A finger that drags totes swings through 90° in 0.3 s on this shaft, driven by a small gearmotor that must feel torque only. Datum: outer face of the bush on the motor's side, z toward the finger.

- Two flanged bronze bushes, bore 12 mm, each 7 mm long, flange 20 mm; their outer faces are at z = 0 and 24.
- Finger: 9.53 mm thick, bore 10 mm. An M4 set screw at half its thickness carries the torque. An M4 end screw with a washer of 13 x 3 mm holds it on.
- Gearmotor shaft: 4 mm, ends at z = -2, with a slotted spring pin of 1.5 x 8 mm across it at z = -7. The motor's face is at z = -14. Torque up to 0.8 N·m.
- Tote force in a jam: 262 N along the axis, either way, 80 mm off it.
- End play about 0.3 mm, whatever the finger's exact thickness.
- 1,200 a year.

The jam force bends the shaft with 262 × 80 = 21 N·m. At the root of the 10 mm seat, less its M4 thread, that gives about 220 MPa, so I choose 42CrMo4, turned from bar and blackened.

A head of 16 mm takes the thrust toward one bush, and the finger takes it toward the other. The journal between them is 24.3 mm long, 0.3 more than the distance over both bushes. Both its shoulders are cut in one chucking. The seat is only 8.5 mm long, shorter than the finger is thick, so the washer always draws the finger against the shoulder and the journal alone sets the play.

The head has a 4.2 mm hole for the motor's shaft and a slot 1.9 mm wide and 5.5 mm deep for the cross pin. The pin must float in the slot, so that thrust never reaches the gearmotor. A slotted spring pin of 1.5 mm is 1.7 to 1.8 mm across when free, and its ends, which stand 2 mm out of the motor's shaft, spring back toward that. A slot of 1.6 mm, enough for the pin's nominal size, would be up to 0.2 mm too narrow for them and could pinch; 1.9 mm leaves them at least 0.1 mm. A milled flat on the seat gives the set screw its hold.

CAD program (OpenSCAD, mm):

```openscad
// Finger shaft. z runs toward the finger, and the brief's datum lies at z = 308.

$fn = 96;
eps = 0.01;

FINGER_T = 9.53;
BLOCK_X = 320;
BLOCK_L = 22;
FINGER_BUSH = [20, 1, 7];
FINGER_PLAY = 0.3;  // the journal is so much longer than block and flanges, and the finger is drawn against its shoulder
JOURNAL_D = 12;
JOURNAL_L = BLOCK_L + 2 * FINGER_BUSH[1] + FINGER_PLAY;
FINGER_X = BLOCK_X + JOURNAL_L / 2;
// diameters and lengths; the seat is shorter than the thinnest finger
FINGER_SEAT = [10, 8.5];
FINGER_HEAD = [16, 10];
MOTOR_SEAT = [4.2, 9.5];
FINGER_SHAFT_X = FINGER_X - JOURNAL_L - FINGER_HEAD[1];
DRIVE_SLOT = [1.9, 5.5];  // width and depth; the ends of a 1.5 spring pin open to as much as 1.8, and must float here
FINGER_THREAD = [4, 8];
PITCH = 0.7;
TAP_DRILL = 3.3;

FINGER_SHAFT_END = FINGER_X + FINGER_SEAT[1];
FINGER_MID = FINGER_X + FINGER_T / 2;
FLAT_R = 4.3;
FLAT_L = 6.35;
EDGE = 0.3;

// A hole from z = 0 down.
module hole(d, depth) {
    translate([0, 0, -depth]) cylinder(d = d, h = depth + eps);
}

module tapped(d, depth) {
    hole(d, depth);
    hole(TAP_DRILL, depth + 2 * PITCH);
}

// The shaft's outside, with a lead-in chamfer on every outer corner.
module shaft() {
    head_r = FINGER_HEAD[0] / 2;
    journal_r = (JOURNAL_D - 0.03) / 2;
    seat_r = (FINGER_SEAT[0] - 0.03) / 2;
    head_end = FINGER_X - JOURNAL_L;

    rotate_extrude() polygon([
        [0, FINGER_SHAFT_X],
        [head_r - EDGE, FINGER_SHAFT_X],
        [head_r, FINGER_SHAFT_X + EDGE],
        [head_r, head_end - EDGE],
        [head_r - EDGE, head_end],
        [journal_r, head_end],
        [journal_r, FINGER_X - EDGE],
        [journal_r - EDGE, FINGER_X],
        [seat_r, FINGER_X],
        [seat_r, FINGER_SHAFT_END - EDGE],
        [seat_r - EDGE, FINGER_SHAFT_END],
        [0, FINGER_SHAFT_END]
    ]);
}

difference() {
    shaft();

    // motor seat
    translate([0, 0, FINGER_SHAFT_X]) mirror([0, 0, 1]) hole(MOTOR_SEAT[0], MOTOR_SEAT[1]);

    // drive slot
    translate([-DRIVE_SLOT[0] / 2, -FINGER_HEAD[0] / 2 - 1, FINGER_SHAFT_X - eps])
        cube([DRIVE_SLOT[0], FINGER_HEAD[0] + 2, DRIVE_SLOT[1] + eps]);

    // finger thread
    translate([0, 0, FINGER_SHAFT_END]) tapped(FINGER_THREAD[0], FINGER_THREAD[1]);

    // flat on the finger seat
    translate([FLAT_R, -FINGER_SEAT[0] / 2, FINGER_MID - FLAT_L / 2])
        cube([2, FINGER_SEAT[0], FLAT_L]);
}
```
